- Finger trigger that lifts a ratchet pawl out of its teeth, inside a clamp's sheet-metal hand lever.
- Fixed to the pawl, a 4 mm steel plate whose tail runs 40 mm up from the pivot.
- Pivot: a 7 mm bush, between lever cheeks 9.5 mm apart. The thin pawl must be kept central there.
- A coil spring, 6.5 mm outside and 4.9 mm inside, acts 33 mm above the pivot, between trigger and lever back. It pushes with 19 N at rest and 30 N when pressed.
- Travel 9.7°. A gloved finger presses about 45 mm above the pivot, with 25 N at most.
- Light knocks, dust, oil and stray spatter.
- 10,000 a year.

Moulding the trigger straight over the pawl's tail removes a joint that could work loose. PA6-GF30 is stiff enough for a finger's load, which starts at 19 × 33 / 45 = 14 N and ends near 22 N.

The body is 8.8 mm wide, so it has 0.35 mm each side between the cheeks. Round the pivot, 13 mm bosses fill the same width on both sides of the pawl and keep it central. Their 7.4 mm bore stays clear of the bush, so the steel carries the load.

A peg, 4.5 mm across and 8 mm long, holds the spring; its end is rounded so that the coil slips on. The mould parts on the pawl's mid-plane, with 1° of draft, and the peg lies on that parting. The head would be a thick lump, so a slide cores it from behind and leaves outer walls of about 2.5 mm.

The part in CadQuery (millimetres):

```python
"""Trigger. The origin is the pin that the clamp's hand lever turns on, with z up the lever; the trigger's own pivot is at PAWL_PIVOT."""

from math import cos, radians, sin, tan
import cadquery as cq


def polar(radius, angle):
    return radius * cos(radians(angle)), radius * sin(radians(angle))


TOOTH_PITCH = 8
FIRST_TOOTH = 30
TIP_R = 26
ROOT_R = 23.7
TIP_LAND = 1
FLANK_LEAN = 1.4
PIN_PLAY = 0.2
COATED_PLAY = 0.4
PAWL_PIVOT = polar(34.5, 125)
PLATE_T = 4
TRIGGER_W, TRIGGER_R, MOULD_DRAFT = 8.8, 1.2, 1
TRIGGER = [(-3.5, 32.5, 1.5), (-3.5, 38, 1.5), (-19, 49.5, 19), (-6, 80, 1.5), (-32.5, 91, 3), (-33.5, 80, 3), (-24.5, 75, 4), (-29.9, 32.5, 2)]
HOLLOW = [(-40, 69), (-13.2, 69.5, 0.8), (-9.2, 78.7, 1.5), (-40, 91.5)]  # the trigger's head is cored out to keep it light
BUSH_D = 7
BOSS_D = 13
PAWL_TOOTH = 8  # the tooth that the pawl stands against
CAUGHT = FIRST_TOOTH + PAWL_TOOTH * TOOTH_PITCH
NOSE_PLAY = 0.2  # degrees, so that the pawl drops freely past a flank
PAWL = [(*polar(ROOT_R + 0.07, CAUGHT + FLANK_LEAN + NOSE_PLAY), 0.8), (-1.55, 27.4, 4), (-2, 31.8, 1.5), (-6, 32, 1.5), (-6, 36.8, 2),
        (-21.8, 48.6, 21), (-13.8, 68, 2), (-22.9, 68, 2), (-28.8, 17.7, 7.6), (-14, 22, 7), (-7.5, 26.7, 2),
        polar(TIP_R, CAUGHT + TOOTH_PITCH - TIP_LAND)]
PEG_D, PEG_L, PEG_R = 4.5, 8, 1.5  # holds the spring on the trigger
SPRING_AT = (-26.1, 0, 62.3)
SPRING_LEAN = 7.2
SPRING_SEAT = cq.Plane(origin=SPRING_AT, xDir=(0, 1, 0),
                       normal=(-cos(radians(SPRING_LEAN)), 0, sin(radians(SPRING_LEAN))))  # square to the lever's back


def outline(corners):
    """A sketch from corners, rounded where they have a radius."""
    points = [c[:2] for c in corners]
    sketch = cq.Sketch().polygon(points + points[:1])
    for x, z, *radius in corners:
        if radius:
            sketch = sketch.vertices(cq.selectors.NearestToPointSelector((x, z, 0))).fillet(*radius).reset()
    return sketch


def make_pawl():
    profile = outline(PAWL).push([PAWL_PIVOT]).circle((BUSH_D + PIN_PLAY) / 2, mode="s").reset()
    return cq.Workplane("XZ").placeSketch(profile).extrude(PLATE_T / 2, both=True)


def trigger_core():
    """The room in the trigger's head, which draws out toward the lever's back."""
    back, bottom = HOLLOW[0]
    return (
        cq.Workplane("YZ", origin=(back, 0, bottom))
        .rect(PLATE_T + 0.5, bottom)
        .extrude(-back, taper=MOULD_DRAFT)
        .intersect(cq.Workplane("XZ").placeSketch(outline(HOLLOW)).extrude(PLATE_T, both=True))
    )


half_w = TRIGGER_W / 2
draw_in = half_w * tan(radians(MOULD_DRAFT))

# Half of the trigger's body, lofted from the middle to its narrower side
middle = outline(TRIGGER).wires().val()
side = middle.offset2D(-draw_in, "intersection")[0].moved(cq.Location(cq.Vector(0, 0, half_w)))
lever = (
    cq.Workplane(obj=cq.Solid.makeLoft([middle, side]))
    .rotate((0, 0, 0), (1, 0, 0), 90)
    .faces("<Y").edges().fillet(TRIGGER_R)
)

# Bosses guide the pawl between the lever's cheeks
boss_r, bore_r = BOSS_D / 2, (BUSH_D + COATED_PLAY) / 2
boss = (
    cq.Workplane("XY", origin=(PAWL_PIVOT[0], 0, PAWL_PIVOT[1]))
    .polyline([(bore_r, 0), (boss_r, 0), (boss_r - draw_in, -half_w), (bore_r + draw_in, -half_w)])
    .close()
    .revolve(360, (0, 0), (0, 1))
)

peg = (
    cq.Workplane(SPRING_SEAT)
    .workplane(offset=-1)
    .circle(PEG_D / 2)
    .extrude(PEG_L + 1)
    .faces("<X").edges().fillet(PEG_R)
)

trigger = (
    lever.union(boss)
    .mirror("XZ", union=True)
    .cut(trigger_core())
    .union(peg)
    .cut(make_pawl())
)

result = trigger
```
